The lead of a small servo leaves through one end wall, 1 mm thick, at the seam between two case pieces. These close on each other and form an opening 5.2 mm wide and 2.4 mm high. The lead is flat: three cores of 1.1 mm side by side, level with the opening's middle.

Design what sits in that opening. It must protect the lead from the edges, hold it when someone tugs on it, and keep dust out. Grease is close by.

Outside, it may stand no more than 0.3 mm proud of the wall, because the servo drops through a close cut-out. Inside, a circuit board begins 2.2 mm from the wall's outer face, and the case's floor is level with the opening's lower edge. Close behind the wall, the round walls of two screw seats rise 1.3 mm from that floor, one on each side of the opening, with 6.6 mm between them. It is threaded onto the lead before soldering. 20,000 a year, used from -20 to 60 °C.

Closing the case can do the gripping, so the neck is made too tall: 2.8 mm in a 2.4 mm opening. The 14% squeeze presses the rubber onto the lead and against the edges. NBR stands the grease, and it is moulded with a slide that forms the lead's way through.

That way is a slot of 3.3 x 1.1 mm, the lead's own size, at half the neck's height.

A tug is taken by a flange behind the wall, 0.9 mm thick. It is 0.8 mm wider than the neck on each side and 0.8 mm higher. At 6.8 mm it is squeezed by 0.1 mm a side between the screw seats, which rubber takes easily. It has no rim below, since the floor is level with the opening there. It ends 1.9 mm from the outer face, 0.3 mm short of the board.

Outside, the neck stands only 0.2 mm proud, so there is no outer flange to catch in the cut-out.

The model, in FreeCAD:

```python
"""Grommet. At its free size; its origin lies on the case's outer face, under the neck. The inner flange takes the lead's pull."""

import FreeCAD as App
import Part
from FreeCAD import Vector

WIDTH = 15
WALL = 1
LEAD_IN = 0.3
CORE_D = 1.1
GROMMET_W, GROMMET_H, GROMMET_RIM = 5.2, 2.8, 0.8
GROMMET_OUT, GROMMET_IN = 0.2, 0.9  # it stands out so little that the body drops into a 36.5 x 15.5 cut-out

neck = Part.makeBox(GROMMET_OUT + WALL, GROMMET_W, GROMMET_H, Vector(-GROMMET_OUT, -GROMMET_W / 2, 0))

flange = Part.makeBox(
    GROMMET_IN,
    GROMMET_W + 2 * GROMMET_RIM,
    GROMMET_H + GROMMET_RIM,
    Vector(WALL, -GROMMET_W / 2 - GROMMET_RIM, 0),
)
flange = flange.makeFillet(LEAD_IN, [e for e in flange.Edges if e.BoundBox.ZLength > GROMMET_H])

r = CORE_D / 2
y = CORE_D  # centres of the slot's round ends
z = GROMMET_H / 2
slot = Part.Wire([
    Part.LineSegment(Vector(-WIDTH, -y, z - r), Vector(-WIDTH, y, z - r)).toShape(),
    Part.Arc(Vector(-WIDTH, y, z - r), Vector(-WIDTH, y + r, z), Vector(-WIDTH, y, z + r)).toShape(),
    Part.LineSegment(Vector(-WIDTH, y, z + r), Vector(-WIDTH, -y, z + r)).toShape(),
    Part.Arc(Vector(-WIDTH, -y, z + r), Vector(-WIDTH, -y - r, z), Vector(-WIDTH, -y, z - r)).toShape(),
])
leads = Part.Face(slot).extrude(Vector(2 * WIDTH, 0, 0))

grommet = neck.fuse(flange).removeSplitter().cut(leads).removeSplitter()

result = grommet
Part.show(result)
```
